- Joins the reducer of a powered leg joint to the plate of the next link and carries the output bearing's inner ring. Peak torque is 100 Nm.
- Heights are from the plate's face, toward the reducer.
- Plate: 60 mm pilot bore, 6 mm deep. Eight M4 screws on a 72 mm circle, 15° either side of four square axes, reach 8 mm past the face.
- Bearing inner ring: bore 80 mm, from 5 to 13 mm. A loose ring of 86 mm outside fills 0 to 5 mm under it. The plate screws must clamp both.
- Reducer cup: 40 mm boss seated at 10 mm, nine M4 on a 32 mm circle. The cup is 63.5 mm across and its underside is at 12.4 mm.
- A 4 mm sensing rod is pressed in on the axis, foot at 1.5 mm.
- Room above the bearing: 91 mm across, up to 18 mm.
- The reducer side holds grease.
- 320 a year.

Three seats must share one axis, so the flange is turned, in 7075, and then drilled and pocketed. The pilot is 59.97 mm, the bearing seat 80.01 mm for a light press, and the cup's boss drops into a 40 mm recess 1.5 mm deep.

An 86 mm shoulder, 2 mm thick, stands over the bearing ring. The flange's lower face stops 0.2 mm short of the plate, so the eight screws pull the shoulder down on bearing and loose ring instead of closing metal on metal.

At 100 Nm each of the nine cup screws takes 100 / (9 × 0.016) = 694 N, and each plate screw 347 N. The cup's threads run right through, so thread locker has to seal them.

Mass comes out from the plate side: two ring pockets and four bays between the screw pairs. They leave a floor of at least 2 mm, which keeps the grease in. The rod's hole is blind.

The model, in build123d:

```python
"""Output flange. The plate's face is at z = -3, and z runs toward the reducer."""

import math
from collections import namedtuple
from build123d import *

PITCH = {3: 0.5, 4: 0.7, 5: 0.8, 6: 1.0, 8: 0.75, 10: 1.5}
LEAD, TIGHT, SLIP = 0.5, 0.02, 0.03  # lead-in chamfer, press on the sensing rod, play on the pilot
ROLLER_BORE = 80
ROLLER_TOP = 10
INNER_SHOULDER_D = 86
NIP = 0.2
FLEX_BOSS_D = 40
FLEX_PCD = 32
FLEX_Z = 7
FLEX_BOSS_TOP = 10
PLATE_Z, PLATE_TOP, OUTPUT_PCD, OUTPUT_PILOT_D, OUTPUT_PILOT = -11, -3, 72, 60, 2
FLANGE_POCKETS = [(5, 12), (20, 27.5)]
FLANGE_WEB_Z = 5
FLANGE_BAYS = (34, 7, 28)
ROD_D = 4
ROD_LENGTH = 68
MAGNET_Z = 66.5
Z = Vector(0, 0, 1)
BASE = (Align.CENTER, Align.CENTER, Align.MIN)
Holes = namedtuple("Holes", "points way d depth through tap tap_depth ream sink bore flat", defaults=(False, 0, 0, False, 0, None, False))


def tapped(size, points, way, depth, through=False):
    return Holes(points, way, round(size - PITCH[size], 1), depth + (0 if through else 3 * PITCH[size]), through, size, depth)


def reamed(d, points, way, depth, through=True):
    return Holes(points, way, d, depth, through, ream=True, sink=d + 0.6)


def on_circle(pcd, angles, z):
    return [(pcd / 2 * math.cos(math.radians(a)), pcd / 2 * math.sin(math.radians(a)), z) for a in angles]


def spaced(count, first=0.0):
    return [first + 360 * k / count for k in range(count)]


def at_level(points, z):
    return [(x, y, z) for x, y, _ in points]


OUTPUT_SCREWS = on_circle(OUTPUT_PCD, spaced(4, -15) + spaced(4, 15), PLATE_Z)
FLEX_SCREWS = on_circle(FLEX_PCD, spaced(9, 90), FLEX_BOSS_TOP)
FLANGE_HOLES = [
    tapped(4, at_level(FLEX_SCREWS, PLATE_TOP - OUTPUT_PILOT), Z, FLEX_Z - PLATE_TOP + OUTPUT_PILOT, True),
    tapped(4, at_level(OUTPUT_SCREWS, PLATE_TOP + NIP), Z, 9.5),
    reamed(ROD_D - TIGHT, [(0, 0, FLEX_Z)], -Z, FLEX_Z + ROD_LENGTH - MAGNET_Z, False)]
FLANGE_SECTION = [
    (0, PLATE_TOP - OUTPUT_PILOT), ((OUTPUT_PILOT_D - SLIP) / 2, PLATE_TOP - OUTPUT_PILOT, LEAD), ((OUTPUT_PILOT_D - SLIP) / 2, PLATE_TOP + NIP),
    ((ROLLER_BORE + 0.01) / 2, PLATE_TOP + NIP, LEAD), ((ROLLER_BORE + 0.01) / 2, ROLLER_TOP), (INNER_SHOULDER_D / 2, ROLLER_TOP),
    (INNER_SHOULDER_D / 2, ROLLER_TOP + 2, LEAD), (33, ROLLER_TOP + 2, LEAD), (33, FLEX_Z + 1.5),
    (FLEX_BOSS_D / 2, FLEX_Z + 1.5, 0.3), (FLEX_BOSS_D / 2, FLEX_Z), (0, FLEX_Z)]


def outline(points):
    """A face through (x, y) corners; a third number rounds that corner."""
    area = sum(a[0] * b[1] - b[0] * a[1] for a, b in zip(points, points[1:] + points[:1]))
    face = Face(Wire.make_polygon([p[:2] for p in (points if area > 0 else points[::-1])]))
    for x, y, radius in (p for p in points if len(p) == 3):
        face = face.fillet_2d(radius, [face.vertices().sort_by_distance((x, y, 0))[0]])
    return face


def arc_slot(radius, width, start, end):
    """A slot that runs round the origin between two angles."""
    with BuildSketch(mode=Mode.PRIVATE) as slot:
        SlotArc(Edge.make_circle(radius, start_angle=start, end_angle=end), width)
    return slot.sketch


def chamfered(section):
    """The corners of a turned section, with its chamfers drawn out."""
    points = []
    for before, corner, after in zip(section[-1:] + section[:-1], section, section[1:] + section[:1]):
        here = Vector(corner[:2])
        points += [here + (Vector(other[:2]) - here).normalized() * corner[2] for other in (before, after)] if len(corner) == 3 else [here]
    return [(p.X, p.Y) for p in points]


def level(z):
    return Plane.XY.offset(z)


def drill(table):
    """Cuts a table of holes into the part that is being built."""
    for holes in table:
        with Locations(*[Plane(p, z_dir=holes.way) for p in holes.points]):
            Cylinder(holes.d / 2, holes.depth, align=BASE, mode=Mode.SUBTRACT)
            if holes.tap:
                Cylinder(holes.tap / 2, holes.tap_depth, align=BASE, mode=Mode.SUBTRACT)
            if holes.sink:
                Cone(holes.sink / 2, holes.d / 2, (holes.sink - holes.d) / 2, align=BASE, mode=Mode.SUBTRACT)
            if holes.bore:
                Cylinder(holes.bore[0] / 2, holes.bore[1], align=BASE, mode=Mode.SUBTRACT)


def turned(section, holes=()):
    with BuildPart() as piece:
        with BuildSketch(Plane.XZ):
            add(outline(chamfered(section)))
        revolve(axis=Axis.Z)
        drill(holes)
    return piece.part


blank = turned(FLANGE_SECTION, FLANGE_HOLES)
bays = FLANGE_BAYS
angles = spaced(4, 45)
floor = FLANGE_WEB_Z
face = PLATE_Z
rings = FLANGE_POCKETS

radius, width, arc = bays
with BuildPart() as piece:
    add(blank)
    with BuildSketch(level(floor)):
        for inner, outer in sorted(rings, reverse=True):
            Circle(outer)
            Circle(inner, mode=Mode.SUBTRACT)
        add([arc_slot(radius, width, angle - arc / 2, angle + arc / 2) for angle in angles])
    extrude(amount=face - floor, mode=Mode.SUBTRACT)

result = piece.part
```
